When a dancing toy robot spreads its legs, it sinks onto this central foot and spins above it. Heights z are above the floor with the robot on its legs; radii are from the spin axis; mm.

- Post: steel, Ø3, with its lower end at z 23 and knurled where the foot grips it. The foot must hold it firmly.
- Gearbox: a flat nylon face at z 39.5 rests on the foot and turns on it while the robot spins; leave about 0.25 otherwise.
- Body: the foot reaches that face through a hole Ø5.8, z 36.5 to 39.5.
- Grip ring: rubber, Ø31.4 outside, Ø25.4 inside, 1 thick; its underside must lie at z 17.
- Closed legs leave R18 at z 18 and R15 at z 33.
- Loads: 3.1 N weight at 90 rpm; twists by hand up to 0.34 N·m.
- In full view, so no open workings from above.
- 300,000 a year.

A steady spin wants a wide sole, while the body leaves only a narrow hole above. That makes a bell: 32 mm across at the rim, 2 mm inside the closed legs, with a stem of 5.2 mm. ABS moulds the curved skin and the stem in one piece, and the mould simply parts at the rim.

The rim's flat underside takes the rubber ring. The bell is hollow round a central hub, with a roof 1.6 mm thick, so that no thick mass is left to cool slowly.

The post's bore is blind, with a 1.4 mm floor under it. It grips over only 7.5 mm, down in the hub, where it is 0.03 mm under the post's knurl, which bites into the ABS and keeps the foot from turning on the post. Above that it widens, so the press fit does not swell the slim stem that turns in the body's hole.

The stem ends at z 39.25 and carries the robot on its ring-shaped top: 3.1 N on about 13 mm² is 0.24 MPa, which greased nylon bears easily.

The model, in CadQuery:

```python
"""Bell foot, upright. Its z 0 is the rim's underside, 18 above the floor."""

import cadquery as cq

WALL = 1.6
LIGHT_PRESS = 0.03
POST_SHAFT_D = 3
POST_Z = 23
POST_PLAY = 0.25
NOSE_Z = 39.5
BELL_D, BELL_Z, BELL_TOP_D, BELL_TOP_Z, BELL_STEM_D, BELL_RIM = 32, 18, 16, 33.3, 5.2, 2
BELL_GRIP = 7.5  # the length of the press fit
GRIP_BORE = 25.4

r, top, high, stem = BELL_D / 2, BELL_TOP_D / 2, BELL_TOP_Z - BELL_Z, NOSE_Z - POST_PLAY - BELL_Z
bore, hub = (POST_SHAFT_D - LIGHT_PRESS) / 2, POST_Z - BELL_Z

bell = (
    cq.Workplane("XZ")
    .moveTo(GRIP_BORE / 2 + 0.3, 4)
    .lineTo(GRIP_BORE / 2 + 0.5, 0)
    .lineTo(r, 0)
    .lineTo(r - 0.1, BELL_RIM)
    .lineTo(r - 0.7, BELL_RIM + 0.3)
    .sagittaArc((top + 0.6, high - 0.8), -0.9)
    .radiusArc((top - 1.2, high), -2.5)
    .lineTo(BELL_STEM_D / 2 + 0.07, high)
    .lineTo(BELL_STEM_D / 2, stem)
    .lineTo(bore + 0.14, stem)
    .lineTo(bore + 0.04, hub + BELL_GRIP + 0.3)
    .lineTo(bore, hub + BELL_GRIP)
    .lineTo(bore, hub)
    .lineTo(0, hub)
    .lineTo(0, hub - 1.4)
    .lineTo(2.9, hub - 1.4)
    .lineTo(3.1, high - WALL)
    .lineTo(top - 0.9, high - WALL)
    .sagittaArc((GRIP_BORE / 2 + 0.3, 4), 0.7)
    .close()
    .revolve(360, (0, 0, 0), (0, 1, 0))
)

result = bell
```
